- Closes the side opening of a robot's elbow housing and holds the end of the cable conduit.
- Datum: the elbow's hinge axis; x to the rear, z up, in mm.
- Seat on the housing, milled flat, with corners at (-185, 104), (-160, 84), (-126, 84), (-70, 220), (-75, 274) and (-185, 277). Corner radii are 5, and 8 at the fourth. The rim is 13 wide.
- M4 threads in the seat at (-178, 110), (-131, 92), (-78, 220), (-82, 267), (-178, 270) and (-178, 190).
- The conduit arrives square to the seat at (-135, 173). Its fitting has an M32 × 1.5 thread and a lock nut 44 across its corners.
- The conduit swings with the joint; allow 50 N in any direction, 20 mm above the cover.
- IP54, spatter, sealed with liquid sealant.
- Yearly: 200.

The opening is flat and the cover has only to keep dust out and hold one fitting, so it is a flat sheet with the outline of the seat. Laser cutting gives the slanted shape and all seven holes in one go; at 200 a year a press tool isn't needed.

The conduit's 50 N, 20 mm up, makes a moment of 1 N m, which is little. The thickness is set by the sealed edge: between two of the screws there are 139 mm with nothing to press the sheet down. Mild steel of 2.28 mm stays flat there, and the lock nut can be pulled tight on it.

The hole for the fitting is 32.4 mm. Its lock nut, 22 mm in radius, stays clear of the housing's rim, which comes no nearer than 29 mm. The screw holes are 4.5 mm for M4. Black paint protects the steel.

CAD program (build123d, mm):

```python
"""Elbow cover, drawn lying flat: x to the rear, y is the brief's z (up). z = 0 is the outer face, and z points into the housing."""

import math
from build123d import *

CENTRE = (0, 0)
FLOOR = Location()
LEAD_IN = 0.5
COVER_SHEET = 2.28
CLEARANCE = {3: 3.4, 4: 4.5, 5: 5.5, 6: 6.6, 8: 9, 10: 11, 12: 13.5}
O_RAMP = (2.5, 30)
HIGH_BOX = [(-185, 104, 5), (-160, 84, 5), (-126, 84, 5), (-70, 220, 8), (-75, 274, 5), (-185, 277, 5)]
ELBOW_COVER_SCREWS, HOSE_ELBOW_AT, HOSE_THREAD = [(-178, 110), (-131, 92), (-78, 220), (-82, 267), (-178, 270), (-178, 190)], (-135, 173), 32


def point(axis, along, spot=CENTRE):
    u, v = spot
    return Vector({"X": (along, u, v), "Y": (u, along, v), "Z": (u, v, along)}[axis])


def level(axis, along):
    """The sketch plane across an axis."""
    return {"X": Plane.YZ.offset(along), "Y": Plane.XZ.offset(-along), "Z": Plane.XY.offset(along)}[axis]


def facing(axis, along, spot=CENTRE, sign=1, turn=0):
    """A place whose z points along the axis, or against it."""
    across = (0, 1, 0) if axis == "X" else (1, 0, 0)
    return Plane(point(axis, along, spot), across, point(axis, sign)).location * Rot(0, 0, turn)


def outline(corners):
    """A face from corners (u, v, radius)."""
    edges, ends = [], []
    for before, (u, v, *radius), after in zip(corners[-1:] + corners[:-1], corners, corners[1:] + corners[:1]):
        corner = Vector(u, v)
        back, on = (Vector(*before[:2]) - corner).normalized(), (Vector(*after[:2]) - corner).normalized()
        if radius and radius[0]:
            half = math.acos(back.dot(on)) / 2
            reach, bulge = radius[0] / math.tan(half), radius[0] / math.sin(half) - radius[0]
            ends.append((corner + back * reach, corner + on * reach))
            edges.append([Edge.make_three_point_arc(ends[-1][0], corner + (back + on).normalized() * bulge, ends[-1][1])])
        else:
            ends.append((corner, corner))
            edges.append([])
    lines = [Edge.make_line(a[1], b[0]) for a, b in zip(ends, ends[1:] + ends[:1])]
    face = Face(Wire([edge for arc, line in zip(edges, lines) for edge in (*arc, line)]))
    return face if face.normal_at().Z > 0 else -face


def corners_of(u0, u1, v0, v1, radius=0, grow=0):
    return [(u0 - grow, v0 - grow, radius), (u1 + grow, v0 - grow, radius), (u1 + grow, v1 + grow, radius), (u0 - grow, v1 + grow, radius)]


def extruded(axis, start, end, shape, edge=0):
    """A prism between two levels; edge rounds the rim at its end."""
    face = level(axis, start) * (outline(shape) if isinstance(shape, list) else shape.face())
    solid = Solid.extrude(face, point(axis, end - start))
    return solid.fillet(edge, solid.faces().sort_by(Axis((0, 0, 0), point(axis, end - start)))[-1].edges()) if edge else solid


def lead_of(cut):
    """Length and half angle of a seat's lead-in."""
    return O_RAMP if cut.kind == "ramp" else (LEAD_IN, 45)


def tap_drill(cut):
    """Diameter and full depth of the hole under a thread."""
    return round(cut.d - cut.pitch + 0.01, 1), abs(cut.floor - cut.top) + 2 * cut.pitch


def machine(cuts):
    tools = []
    for cut in cuts:
        inward = math.copysign(1, cut.floor - cut.top)
        if cut.kind in ("skim", "pad"):
            tools.append(extruded(cut.axis, cut.top - inward, cut.floor, corners_of(*cut.d)))
            continue
        r, depth, above = cut.d / 2, abs(cut.floor - cut.top), -0.5 * (cut.kind != "groove")
        if cut.kind == "tap":
            drill, deep = tap_drill(cut)
            profile = [(0, above), (r, above), (r, depth), (drill / 2, depth), (drill / 2, deep), (0, deep + 0.3 * drill)]
        elif cut.kind in ("seat", "ramp"):
            length, angle = lead_of(cut)
            mouth = r + length * math.tan(math.radians(angle))
            profile = [(0, above), (mouth, above), (mouth, 0), (r, length), (r, depth), (0, depth)]
        else:
            profile = [(0, above), (r, above), (r, depth), (0, depth + 0.6 * r * (cut.kind in ("drill", "ream")))]
        tool = Solid.revolve(Plane.XZ * outline(profile), 360, Axis.Z)
        tools += [(cut.place or FLOOR) * facing(cut.axis, cut.top, spot, inward) * tool for spot in cut.spots]
    batches = []
    for tool in tools:  # tools that don't meet are taken away together
        box = tool.bounding_box()
        batch = next((b for b in batches if not any(box.overlaps(other) for _, other in b)), None)
        batches.append([(tool, box)]) if batch is None else batch.append((tool, box))
    for batch in batches:
        add([tool for tool, _ in batch], mode=Mode.SUBTRACT)


def blank(shape, holes=(), windows=()):
    """holes: (diameter, spots); windows: outlines."""
    with BuildSketch() as flat:
        add(outline(shape) if isinstance(shape, list) else shape)
        for d, spots in holes:
            with Locations(*spots):
                Circle(d / 2, mode=Mode.SUBTRACT)
        for window in windows:
            add(outline(window), mode=Mode.SUBTRACT)
    return flat.sketch


def elbow_cover_blank():
    return blank(HIGH_BOX, [(CLEARANCE[4], ELBOW_COVER_SCREWS), (HOSE_THREAD + 0.4, [HOSE_ELBOW_AT])])


flat = elbow_cover_blank()
thick = COVER_SHEET
cuts = ()

with BuildPart() as piece:
    extrude(flat, thick, dir=(0, 0, 1))
    machine(cuts)

result = piece.part
```
